A walking robot for schools moves its legs through flat bars on M3 screws. One part is to do two jobs, eight times in each robot: 160,000 a year.

As a link, it has pivots at 0 (crank pin), 15 (a hanging strut) and 40 mm (leg top). As a strut, it has pivots at 0 and 40 mm, and its end beyond 40 mm stands on the floor. There it must reach past the pivot's hardware, which has a radius of 3.2 mm.

Further needs:
1. Neighbouring bars run in layers at 3.2 mm spacing and must pass each other.
2. If the drive stalls, the crank pin pushes sideways on the link with up to 39 N, against the pivots at 15 and 40 mm.
3. Pupils reuse it in other builds with holes at 5 mm pitch, and trim it with side cutters.
4. The mechanism behind it should stay visible.

Visible, trimmable and cheap by the hundred thousand: that means a moulding in clear ABS.

The bar is 50 × 10 × 3 mm. Its thickness leaves 0.2 mm between layers. Nine whole holes run from 0 to 40 mm at 5 mm pitch, so the pivots at 0, 15 and 40 mm are all there and one mould covers both jobs. The holes are 3.2 mm, which lets the bar turn on an M3 screw, and are chamfered on both faces.

The worst bending is at the 15 mm hole: 39 × 15 = 585 N mm. The section there, less the hole and the score lines, has a modulus of about 42 mm³, so the stress is 14 MPa. ABS yields at around 40 MPa.

Each end runs 5 mm past its last whole hole, through the middle of the next one, and so forms a fork. On the floor its two tips stand clear of the 3.2 mm hardware. Score lines 0.2 mm deep cross both faces at every whole hole and guide the cutters.

The part in CadQuery (millimetres):

```python
"""Link bar."""

import cadquery as cq

LEAD_IN = 0.3
PITCH, BAR_W, BAR_T = 5, 10, 3
BAR_HOLE = 3.2  # runs on an M3 screw
SCORE_W, SCORE_DEEP = 0.5, 0.2
LINK_L = 50

length = LINK_L
forked = True

holes = round(length / PITCH) - 1
stations = [k * PITCH for k in range(-forked, holes + (forked and length % PITCH == 0))]

# a hole with a lead-in at both ends
hole = (
    cq.Workplane("XZ")
    .polyline(
        [
            (0, 0),
            (BAR_HOLE / 2 + LEAD_IN, 0),
            (BAR_HOLE / 2, LEAD_IN),
            (BAR_HOLE / 2, BAR_T - LEAD_IN),
            (BAR_HOLE / 2 + LEAD_IN, BAR_T),
            (0, BAR_T),
        ]
    )
    .close()
    .revolve(360, (0, 0, 0), (0, 1, 0))
    .val()
)

# a score line across the bar
score = (
    cq.Workplane("XZ")
    .polyline([(-SCORE_W / 2, 0), (0, -SCORE_DEEP), (SCORE_W / 2, 0), (0, SCORE_DEEP)])
    .close()
    .extrude(BAR_W, both=True)
    .val()
)

bar = (
    cq.Workplane("XY")
    .box(length, BAR_W, BAR_T, centered=(False, True, False))
    .translate((-PITCH, 0, 0))
    .pushPoints([(x, 0) for x in stations])
    .eachpoint(lambda loc: hole.moved(loc), combine="cut")
    .pushPoints([(k * PITCH, 0, z) for k in range(holes) for z in (0, BAR_T)])
    .eachpoint(lambda loc: score.moved(loc), combine="cut")
)

result = bar
```
